An indoor distribution board needs a removable top end, 508 x 120 mm, in which the installer cuts cable entries on the bench; as delivered, no 1 mm wire may pass it from above. With the datum on its outer face at the middle of the rear edge (y across, z forward), it is screwed to the body with M4 at (±242, 35), (±242, 90), (0, 12) and (±205, 12), and carries an M6 earth stud at (223, 64). It also completes the front rim, 22 mm wide at z = 120 between the body's side rims at y = ±231, and supports the inner cover, whose end lies 24 mm behind the outer face with its underside at z = 103.5 and is held by M6 screws 35 mm behind the face at y = ±128. We build 1,200 boards a year.

One piece can be end wall, rim and support for the cover, so I fold it from 1.5 mm DC01, cut by laser and powder coated. From the outer face it turns in 22 mm as the rim, drops to z = 103.5, and turns in another 24 mm as a ledge. The cover overlaps this ledge by 22 mm.

Two 8.7 mm holes in the ledge take M6 clinch nuts, so the cover's screws need no loose nuts. The seven body holes are 5.2 mm, which lets the M4 screws find their threads in a folded body.

The folded rim is 461 mm wide and clears the body's side rims by 0.5 mm at each end. Its bend reliefs are only 0.8 mm wide, because a usual 1.5 mm slot would let the 1 mm wire through. The wall has no cable holes; the installer unscrews it and cuts what the job needs. A 6 mm hole takes the pressed earth stud.

CAD program (CadQuery, mm):

```python
"""Entry plate. Blank gland plate at the supply end, with an earth stud. The installer unscrews it and cuts the entries that are needed."""

import cadquery as cq

BOX_L, BOX_W, BOX_D = 700, 508, 120
SHEET, BEND_R = 1.5, 1.5  # box, door and dead front
FOLD = SHEET + BEND_R  # outside radius of their bends
SEAM = 0.5
SIDE_RIM, END_RIM = 23, 22
OPENING_Y = BOX_W / 2 - SIDE_RIM
END_SCREW_IN, END_HOLE = 12, 5.2
END_SCREWS = [(s * (BOX_W / 2 - END_SCREW_IN), z) for s in (-1, 1) for z in (35, 90)]
END_SCREWS += [(y, END_SCREW_IN) for y in (-205, 0, 205)]
LEDGE = 24  # the dead front lies on it
END_RELIEF = 0.8  # on the wall an end plate is the top, and lets no 1 mm wire through (IP4X)
FRONT_RECESS = 15
FRONT_Z = BOX_D - FRONT_RECESS - SHEET  # its underside
FRONT_SCREW_X = 315
FRONT_SCREW_Y = 128
ENTRY_BOND_AT = (223, 64)
CLINCH = {4: (5.4, 7.9, 2), 5: (6.4, 8.7, 2), 6: (8.7, 11, 4)}  # shank, body, high
SIDES = (-1, 1)


def make_end_plate():
    """Removable end, with its rim and ledge. Origin: outer face, middle of the rear edge; +x is up on the wall, +z forward."""
    plate = (
        cq.Workplane("YZ")
        .center(0, BOX_D / 2)
        .rect(BOX_W, BOX_D)
        .extrude(-SHEET)
        .edges("|X")
        .fillet(FOLD)
    )
    notch = (
        cq.Workplane("YZ")
        .center(0, BOX_D)
        .rect(2 * (OPENING_Y - SEAM + END_RELIEF), 2 * (FOLD + SHEET / 2))
        .extrude(-SHEET)
    )

    outer = [(0, BOX_D), (-END_RIM, BOX_D), (-END_RIM, FRONT_Z)]
    inner = [(-SHEET, BOX_D - SHEET), (SHEET - END_RIM, BOX_D - SHEET), (SHEET - END_RIM, FRONT_Z - SHEET)]
    tip = -END_RIM - LEDGE
    step = (
        cq.Workplane("XZ")
        .polyline([(0, 0), *outer, (tip, FRONT_Z), (tip, FRONT_Z - SHEET), *inner[::-1], (-SHEET, 0)])
        .close()
        .extrude(OPENING_Y - SEAM, both=True)
    )
    # the last bend turns the other way
    bends = zip(outer + inner, (FOLD, FOLD, BEND_R, BEND_R, BEND_R, FOLD))
    for (x, z), radius in bends:
        step = step.edges(cq.selectors.NearestToPointSelector((x, 0, z))).fillet(radius)

    return (
        plate.cut(notch)
        .union(step)
        .copyWorkplane(cq.Workplane("YZ"))
        .pushPoints(END_SCREWS)
        .circle(END_HOLE / 2)
        .cutBlind(-SHEET)
        .copyWorkplane(cq.Workplane("XY", origin=(0, 0, BOX_D)))
        .pushPoints([(FRONT_SCREW_X - BOX_L / 2, s * FRONT_SCREW_Y) for s in SIDES])
        .hole(CLINCH[6][0])
    )


plain = make_end_plate()
result = (
    plain.copyWorkplane(cq.Workplane("YZ"))
    .center(*ENTRY_BOND_AT)
    .circle(6 / 2)
    .cutBlind(-SHEET)
)
```
